A wearer changes the setting of an exoskeleton's hip joint by sliding a small catch inside a lever. He needs something to push.

- The catch is a 7.95 mm round steel bar in an 8 mm bore, with an M4 thread right through it, crosswise.
- The lever's side face lies 3.0 mm outside the catch's surface.
- Between them is a slot, 5.2 mm wide and 13.2 mm long, along the catch's travel. The slot's ends must stop the travel at 8 mm.
- Nothing may rub on the far side of the bore or on the lever's face.
- A fingertip, sometimes gloved, pushes with 7 to 11 N.
- Skin, sweat and dust reach it. Make 1,600 a year.

Everything asked for is round, so the knob is turned in one piece from 303 stainless bar, which needs no coating against sweat.

The neck is 5 mm across and runs in the 5.2 mm slot. In a slot 13.2 mm long it can move 8.2 mm, so it is also the end stop. Its shoulder seats on the catch, and it is 3.3 mm long, which holds the head 0.3 mm clear of the lever's face.

The head is 10 mm across and 5 mm high, with a 1 mm chamfer: enough edge for a fingertip to push sideways. The M4 end reaches 7 mm into the 7.95 mm catch, so it can't touch the bore behind. A 3 mm undercut, 1.5 mm long, lets the thread run out and the shoulder come down on the catch. The catch is round, so the flat shoulder touches it at only two spots, each 0.5 mm long, beside the threaded hole. These can't keep the knob tight against pushes to and fro, so its thread is set with medium threadlocker.

The part in FreeCAD (millimetres):

```python
"""Switch knob."""

import FreeCAD as App
import Part
from FreeCAD import Vector

LEVER_T = 14
PAWL_D = 8
KNOB_D = 10
KNOB_T = 5
KNOB_NECK = 5

PAWL_SIZE = PAWL_D - 0.05
KNOB_STEM = (LEVER_T - PAWL_SIZE) / 2 + 0.3
KNOB_PROFILE = [(3, -7), (4, -6.5), (4, -1.5), (3, -1.5), (3, 0), (KNOB_NECK, 0), (KNOB_NECK, KNOB_STEM), (KNOB_D, KNOB_STEM), (KNOB_D, KNOB_STEM + KNOB_T - 1), (KNOB_D - 2, KNOB_STEM + KNOB_T)]
profile = [(0, -7), *KNOB_PROFILE, (0, KNOB_STEM + KNOB_T)]

points = [Vector(d / 2, 0, z) for d, z in profile]
face = Part.Face(Part.makePolygon(points + points[:1]))

result = face.revolve(Vector(0, 0, 0), Vector(0, 0, 1), 360)
Part.show(result)
```
